- Left half of a spraying cart's front bumper; its mirror image meets it on the centreline.
- Datum: the guide bolt's axis at the chassis's left face. The centreline is 70 mm inward.
- A 10 mm bush, 4 mm long, stands out from the chassis there. The bumper moves back 30 mm past it and must touch it only in a blow from below.
- The chassis's front corner is 26 mm ahead. The front axle's bearing, 10 mm thick on the same left face, begins 43.5 mm behind the datum when it is pushed fully forward, with the 1 mm of play at its bolts taken up. The bumper must clear both over its whole stroke.
- A 50 mm roller turns on an M6 bolt 120 mm ahead and 59 mm down. It needs 35 mm between the two arms and hangs 16 mm below them, where low obstacles meet it; higher ones must meet the arms first.
- A 4 mm upright cross plate, its rear face 86 mm ahead, is welded between the arms. It passes the push to two rods 8.5 mm below the datum.
- Blow: 900 N straight back at the tip, 54 mm down, shared by both arms.
- Wet, scraped, never repainted.
- Yearly need: 300.

Scraping would soon open a coat of paint, so the arm is bare 304: one 2.5 mm strip, laser cut and folded three times.

It runs along the chassis with 1 mm of clearance, slants in at 45 degrees, runs straight past the roller and turns across the tip to the centreline. There it is welded to its partner, so the two make a closed V. The tip stands 149 mm ahead of the guide bolt, 4 mm in front of the roller.

The strip stands on edge because the blow lands 45 mm below the rods. Each arm takes 450 N × 45 mm = 20 N m, and a depth of 46 mm keeps that bending at 23 MPa. Sideways bending in the slant is to be tested.

The guide slot is 12 mm wide round the 10 mm bush and 32 mm between its end centres. It leaves at least 1 mm all round over the 30 mm stroke, so it doesn't rub in normal use. At the end of the stroke the arm clears the chassis's front corner by 0.7 mm. It doesn't clear the bearing: its rear end comes 14 + 30 = 44 mm behind the datum, and a bearing pushed fully forward begins at 43.5 mm, so the arm strikes it. The rear end must be cut 2 mm shorter. That leaves 1.5 mm to the bearing and 5 mm of strip behind the slot.

The part in CadQuery (millimetres):

```python
"""Left nose arm. One half of the V: along the chassis, slanting in, past the roller, and across the tip. Its wide slot only catches a blow from below.

x points outward from the arm's inner face, y back and z up. The datum, the guide bolt's axis at the chassis's face, lies at (-1, -93, 142).
"""

from math import cos, radians, sin
import cadquery as cq

STRAP = 2.5
CLEAR = {3: 3.4, 4: 4.5, 5: 5.5, 6: 6.6, 8: 9}  # clearance holes
HALF = 70
BUMP = 30
NOSE_TIP = -242
NOSE_KINK = -148
NOSE_ANGLE = 45
NOSE_GAP = 35
NOSE_ROOT = HALF + 1
NOSE_GUIDE = (-93, 142)
ROLLER_AT = (-213, 83)
BUSH_D = 10


def bend(plane, y, span, angle, t):
    """A bend across the span at y of a sheet that lies on the plane, and the flange's plane: x along the edge, y out along the flange."""
    lift = 2 * t if angle > 0 else -t
    section = cq.Plane(plane.toWorldCoords((0, y, 0)), plane.xDir, plane.yDir * -1)
    solid = (
        cq.Workplane(section)
        .moveTo(span[0], 0)
        .lineTo(span[1], 0)
        .lineTo(span[1], t)
        .lineTo(span[0], t)
        .close()
        .revolve(abs(angle), (0, lift, 0), (1 if angle > 0 else -1, lift, 0))
    )
    flange = cq.Plane(
        plane.location
        * cq.Location((0, y, lift))
        * cq.Location((0, 0, 0), (1, 0, 0), angle)
        * cq.Location((0, 0, -lift))
    )
    return solid, flange


slant = radians(NOSE_ANGLE)
run = (NOSE_ROOT - NOSE_GAP / 2 - 3 * STRAP * (1 - cos(slant))) / sin(slant)
cheek_y = NOSE_KINK - 3 * STRAP * sin(slant) - run * cos(slant)
cheek = cheek_y - NOSE_TIP - 2 * STRAP
root_z, cheek_z, tip_z = (110, 156), (74, 121), (74, 102)
y, z = NOSE_GUIDE

# Along the chassis, with the guide bolt's slot
slot = (
    cq.Workplane("YZ")
    .center(y - BUMP / 2, z)
    .slot2D(BUMP + 2 + BUSH_D + 2, BUSH_D + 2)
    .extrude(STRAP)
)
arm = (
    cq.Workplane("YZ")
    .polyline([(NOSE_KINK, root_z[0]), (y + 14, z - 16), (y + 14, z + 18), (NOSE_KINK, root_z[1])])
    .close()
    .extrude(STRAP)
    .edges("|X and >Y")
    .fillet(6)
    .cut(slot)
)

# Slanting in
root = cq.Plane((0, NOSE_KINK, 0), (0, 0, 1), (1, 0, 0))
corner, leg = bend(root, 0, root_z, -NOSE_ANGLE, STRAP)
slanted = (
    cq.Workplane(leg)
    .polyline([(root_z[0], 0), (root_z[1], 0), (cheek_z[1], run), (cheek_z[0], run)])
    .close()
    .extrude(STRAP)
)
arm = arm.union(corner).union(slanted)

# Past the roller
corner, leg = bend(leg, run, cheek_z, NOSE_ANGLE, STRAP)
past_roller = (
    cq.Workplane(leg)
    .polyline([(cheek_z[0], 0), (cheek_z[1], 0), (tip_z[1], cheek), (tip_z[0], cheek)])
    .close()
    .moveTo(ROLLER_AT[1], cheek_y - ROLLER_AT[0])
    .circle(CLEAR[6] / 2)
    .extrude(STRAP)
)
arm = arm.union(corner).union(past_roller)

# Across the tip
corner, leg = bend(leg, cheek, tip_z, -90, STRAP)
tip = (
    cq.Workplane(leg)
    .moveTo(tip_z[0], 0)
    .lineTo(tip_z[1], 0)
    .lineTo(tip_z[1], NOSE_GAP / 2 - STRAP)
    .lineTo(tip_z[0], NOSE_GAP / 2 - STRAP)
    .close()
    .extrude(STRAP)
)
arm = arm.union(corner).union(tip)

result = arm
```
